- Holds a 12 V converter above a small computer at the front of a mobile robot.
- Datum: centre of the computer's top face; x runs rearward. The computer measures 106 mm along x and 216 mm along y.
- The computer's top has M4 threads at x = -32 and +12, y = ±90.
- The converter weighs 0.48 kg and has a foot of 56 × 180 mm centred on (58, -8). Its two M4 threads, at (71, -78) and (71, 62), open downward and must be reached from below.
- A round post, 15.9 mm in diameter, rises past the computer at (65, 100).
- Load: the converter's weight and the jolts of driving over 15 mm thresholds.
- Dry indoor air; the part is in plain view.
- Yearly need: 24.

More than half the converter hangs past the computer's rear edge, but it weighs only 4.7 N and its middle is just 5 mm beyond that edge. A flat sheet is enough, with no flange or bracket.

I laser-cut it from 1.9 mm 5052-H32, 140 × 228 mm with 4 mm corners, then tumble the edges and powder coat it, since it is seen. Laser cutting needs no tool for 24 pieces.

The sheet starts flush with the computer's front edge and reaches 34 mm past the rear one. The converter's screws therefore come up 18 mm behind the computer, where a driver can reach them. Four 4.5 mm holes match the computer's top threads and two match the converter.

The post passes through a 16.5 mm hole, 0.3 mm clear all round. The width of 228 mm leaves almost 6 mm of sheet outside that hole.

The part in build123d (millimetres):

```python
"""Shelf, drawn where it lies in the robot: the centre of the computer's top face is at (-511, 0, 378.3)."""

import math
from collections import namedtuple
from build123d import *

PANEL_SHEET = 1.9
BAR_H = 25.4
LEAD_IN = 0.5
CLEAR = {2: 2.4, 2.5: 2.9, 3: 3.4, 4: 4.5, 5: 5.5, 6: 6.6, 8: 9}
RAIL_Z = 277
BEAM_Y = 100
BEAM_TOP = RAIL_Z + BAR_H
TRAY_FLOOR = BEAM_TOP + PANEL_SHEET
COMPUTER, COMPUTER_X = (106, 216, 74), -511
SHELF_X, SHELF_Z = (-564, -424), TRAY_FLOOR + COMPUTER[2]
CONVERTER_12_AT = (-453, -8)
POST_AT = (-446, BEAM_Y)
POST_D = 15.875
UP, DOWN = (0, 0, 1), (0, 0, -1)
Bore = namedtuple("Bore", "at along d depth through thread thread_depth sink ream pitch", defaults=(True, 0, 0, 0, False, 0))


def clear(at, along, m, depth, sunk=False):
    """A clearance hole for a screw of size m."""
    return Bore(Vector(at), Vector(along), CLEAR[m], depth, sink=round(2.24 * m + 0.4, 1) if sunk else 0)


def plain(at, along, d, depth, **more):
    return Bore(Vector(at), Vector(along), d, depth, **more)


def grid(a, b, z=0, about=(0, 0)):
    return [Vector(about[0] + i * a / 2, about[1] + k * b / 2, z) for i in (-1, 1) for k in (-1, 1)]


def outline(points, radius=0, plane=Plane.XY):
    """A face through the points; a third number rounds that corner."""
    face = Face(Wire.make_polygon([Vector(p[0], p[1]) for p in points]))
    for p in points:
        if r := p[2] if len(p) > 2 else radius:
            face = face.fillet_2d(r, [face.vertices().sort_by_distance((p[0], p[1], 0))[0]])
    return plane * face


def section(*points, edge=LEAD_IN):
    """Half the section of a round piece from (diameter, z) points; square outer corners get a lead-in."""
    ps = [Vector(d / 2, z) for d, z in points]
    turn = math.copysign(1, sum(a.cross(b).Z for a, b in zip(ps, ps[1:] + ps[:1])))
    out = []
    for a, p, b in zip(ps[-1:] + ps, ps, ps[1:] + ps[:1]):
        c = min(edge, (a - p).length / 2.5, (b - p).length / 2.5)
        square = abs((p - a).dot(b - p)) < 1e-6 and (p - a).cross(b - p).Z * turn > 0
        out += [p + (a - p).normalized() * c, p + (b - p).normalized() * c] if square and p.X and c >= 0.15 else [p]
    return outline([(p.X, p.Y) for p in out], plane=Plane.XZ)


def drill(holes):
    """Cuts the holes, with their threads at the major diameter, drill points and countersinks."""
    tools = []
    for h in holes:
        wall = [(h.sink + 1, -0.5), (h.thread or h.d, (h.sink - (h.thread or h.d)) / 2)] if h.sink else [(h.thread or h.d, 0)]
        if h.through:
            wall += [(h.thread or h.d, h.depth), (0, h.depth)]
        else:
            wall += [(h.thread, h.thread_depth), (h.d, h.thread_depth)] if h.thread else []
            wall += [(h.d, h.depth), (0, h.depth + 0.3 * h.d)]
        tools.append(Plane(h.at, z_dir=h.along) * Solid.revolve(section((0, wall[0][1]), *wall, edge=0), 360, Axis.Z))
    add(tools, mode=Mode.SUBTRACT)


def rounded(l, w, r, plane=Plane.XY):
    return outline([(-l / 2, -w / 2), (l / 2, -w / 2), (l / 2, w / 2), (-l / 2, w / 2)], r, plane)


def level(z, x=0, y=0):
    return Plane((x, y, z))


CONVERTER_12_FEET = [Vector(-440, CONVERTER_12_AT[1] + y) for y in (-70, 70)]


def shelf_holes():
    top = SHELF_Z + PANEL_SHEET
    return dict(computer=[clear(p + (0, 0, top), DOWN, 4, PANEL_SHEET) for p in grid(44, 180, 0, (COMPUTER_X - 10, 0))],
                converter=[clear(p + (0, 0, SHELF_Z), UP, 4, PANEL_SHEET) for p in CONVERTER_12_FEET],
                post=[plain((*POST_AT, top), DOWN, POST_D + 0.6, PANEL_SHEET)])


with BuildPart() as part:
    extrude(rounded(SHELF_X[1] - SHELF_X[0], COMPUTER[1] + 12, 4, level(SHELF_Z, sum(SHELF_X) / 2)), PANEL_SHEET)
    drill(sum(shelf_holes().values(), []))

result = part.part
```
